The outer shell of a robotic mower rests on four ball studs and must come off with a firm pull by hand, then snap back on. We need the piece between each stud and the shell: 80,000 a year.

The datum is the ball's centre. The ball is 10 mm across, on a neck of 6.6 mm that comes from below. The shell has a round tube, 14.4 mm in bore, whose lower edge is 2.5 mm under the datum; cross ribs close it 7 mm above. The neck leans up to 14° any way when the shell is bumped. Each point carries about 4 N of weight and 10 N sideways. When the ball is pulled out, the piece has to stay in the shell. It sees rain, heat and frost.

Snapping over a ball again and again, in frost too, asks for rubber. EPDM stands weather well. The piece is pressed in a mould and stripped off the core's ball, just as the stud will later leave it.

As moulded, the cavity is 10.1 mm across, and its mouth, 2.4 mm below the centre, is 8.9 mm. The tube squeezes the outside by 0.8 mm, and closes cavity and mouth by about as much. So the cavity grips the ball without play, and the ball has to stretch the mouth from about 8.1 mm by 1.9 mm to pass. That is nearly a quarter, which EPDM stands. A flare below guides the ball in and leaves the neck free at 14°.

Outside, the piece is 15.2 mm across for a 14.4 mm tube. That squeeze keeps it in the shell when the ball comes out. The top is bevelled by 2.5 mm to start it into the tube, and rests on the cross ribs at 7 mm. About 2.5 mm of rubber surrounds the ball at its sides, 2.2 mm once in the tube, and 2 mm lies above it.

CAD program (CadQuery, mm):

```python
"""Ball socket."""

import cadquery as cq

BALL_D = 10
SOCKET_D = 14.4
SOCKET_TOP = 7

r = SOCKET_D / 2 + 0.4  # squeezed into the shell, so that it stays there when the ball is pulled out
socket = (
    cq.Workplane("XZ")
    .polyline([(0, -2.4), (4.5, -2.4), (5.6, -3.5), (r, -3.5), (r, SOCKET_TOP - 2.5), (r - 2.5, SOCKET_TOP), (0, SOCKET_TOP)])
    .close()
    .revolve(360, (0, 0), (0, 1))
    .cut(cq.Workplane("XY").sphere(BALL_D / 2 + 0.05))
)

result = socket
```
